This shaft carries a track sprocket outside a robot's hull and takes its torque from a gearbox inside: 20 N m rated, 40 N m at peak, 100 rpm. Measure outward from the hull's outer face. The gearbox has a keyed 20 mm bore from -81 to -8 mm, closed at its far end. Two NJ204 roller bearings lie at 2 to 16 and 34 to 48 mm; each must be located from the space between them. A 20 mm bore seal sleeve follows to 61 mm, then the sprocket's keyed 20 mm hub to 97 mm. Both keys are 6 x 6 x 28 mm. The track runs at 76 mm and may hit with an estimated 6 kN. Sixty a year; the hub must come off by hand.

The bores set 20 mm almost throughout. A 26 mm collar between the bearings gives both inner rings a shoulder. Bearings and sleeve sit on ground seats of 20.01 mm, a light press done on the bench. Gearbox and hub get 19.98 mm, because nothing could back a press against the closed gearbox.

The shaft is turned from C45 and is 161.5 mm long. It ends 0.5 mm inside the hub, so a screw in its M6 end thread clamps hub, sleeve and bearing against the collar. Both keyways are 3.5 mm deep and on the same side, milled in one setting.

Torque is easy: 40,000 / 1,571 = 25 MPa. The blow is not. At the outer bearing's middle it gives 6,000 x 35 / 785 = 267 MPa, near the yield of normalised C45, and has to be proved by test.

Both corners of the collar have a 0.5 mm fillet, which the bearings' chamfers clear. A shaft under such blows can't afford sharp ones. At the outer bearing's shoulder the blow still gives 6,000 x 35 x 25 / 32 / 785 = 209 MPa, before any notch effect. Even so rounded, the corner about doubles the stress locally, so the test must include a check for cracks there.

The part in build123d (millimetres):

```python
"""Drive shaft. z is measured from its inner end; the hull's outer face lies at z = 65.
The places of bearings, keys, hub and shaft ends are given from the robot's middle, 150 mm inside that face."""

from build123d import *

PITCH = {3: 0.5, 4: 0.7, 5: 0.8, 6: 1, 8: 1.25, 16: 1.5}  # ISO 261; M16 fine, the others coarse
TAP_DRILL = {3: 2.5, 4: 3.3, 5: 4.2, 6: 5, 8: 6.8, 16: 14.5}
LEAD = 0.5  # depth of the lead-in chamfer at the shaft's outer end
DRIVE_BEARING = (20, 26.5, 47, 14)
SEAT_OVER = 0.01
JOURNAL_PLAY = 0.02
END_TAP = 17
DRIVE_BEARING_X = (152, 184)
SHAFT_IN = 85
SHAFT_COLLAR = 26
COLLAR_FILLET = 0.5  # at the foot of both shoulders; the bearings' chamfers clear it
HUB_OUT = 247
END_DRAW = 0.5  # the shaft ends short, so that the end screw clamps what sits on it
SHAFT_OUT = HUB_OUT - END_DRAW
KEY_DEPTH = 3.5
KEY_X = (115, 229)
HUB_IN = 207
LABYRINTH = (44, 4)
HUB_SEAT_X = HUB_IN + LABYRINTH[1] - END_DRAW  # the hub's sliding seat begins just inside the seal sleeve
KEY_B = 6  # width
KEY_L = 28  # length over the round ends


def outline(points, plane=Plane.XY, rounds=()):
    """A closed sketch; rounds lists corners with their radii."""
    area = sum(a[0] * b[1] - a[1] * b[0] for a, b in zip(points, points[1:] + points[:1]))
    with BuildSketch(plane) as sketch:
        Polygon(*(points if area > 0 else points[::-1]), align=None)
        for corner, radius in rounds:
            fillet(sketch.vertices().sort_by_distance((*corner, 0))[0], radius)
    return sketch.sketch


def half_section(points, rounds=()):
    """Radius and height, to revolve about z."""
    return outline(points, Plane.XZ, rounds)


def drilled_depth(d, depth):
    return depth + 3 * PITCH[d]


def tapped(d, depth):
    """The room of a blind tapped hole below z = 0, with the drill's run-on and point."""
    core, deep = TAP_DRILL[d] / 2, drilled_depth(d, depth)
    with BuildPart() as room:
        revolve(half_section([(0, 0), (d / 2, 0), (d / 2, -depth), (core, -depth), (core, -deep), (0, -deep - 0.6 * core)]), Axis.Z)
    return room.part


seat, slip = (DRIVE_BEARING[0] + SEAT_OVER) / 2, (DRIVE_BEARING[0] - JOURNAL_PLAY) / 2  # k5 under bearings and seal sleeve, g6 in gearbox and hub
inner, outer = (x - SHAFT_IN for x in DRIVE_BEARING_X)
w, hub, end = DRIVE_BEARING[3], HUB_SEAT_X - SHAFT_IN, SHAFT_OUT - SHAFT_IN
with BuildPart() as shaft:
    revolve(half_section([(0, 0), (slip - 1, 0), (slip, 2), (slip, inner - 1), (seat, inner - 1), (seat, inner + w), (SHAFT_COLLAR / 2, inner + w), (SHAFT_COLLAR / 2, outer), (seat, outer),
                          (seat, hub), (slip, hub), (slip, end - 1), (slip - LEAD, end), (0, end)],
                         [((seat, z), COLLAR_FILLET) for z in (inner + w, outer)]), Axis.Z)
    with BuildSketch(Plane.YZ.offset(DRIVE_BEARING[0] / 2 - KEY_DEPTH)):
        with Locations(*[(0, x - SHAFT_IN) for x in KEY_X]):
            SlotOverall(KEY_L, KEY_B, rotation=90)
    extrude(amount=KEY_B, mode=Mode.SUBTRACT)
    with Locations((0, 0, end)):
        add(tapped(6, END_TAP), mode=Mode.SUBTRACT)

result = shaft.part
```
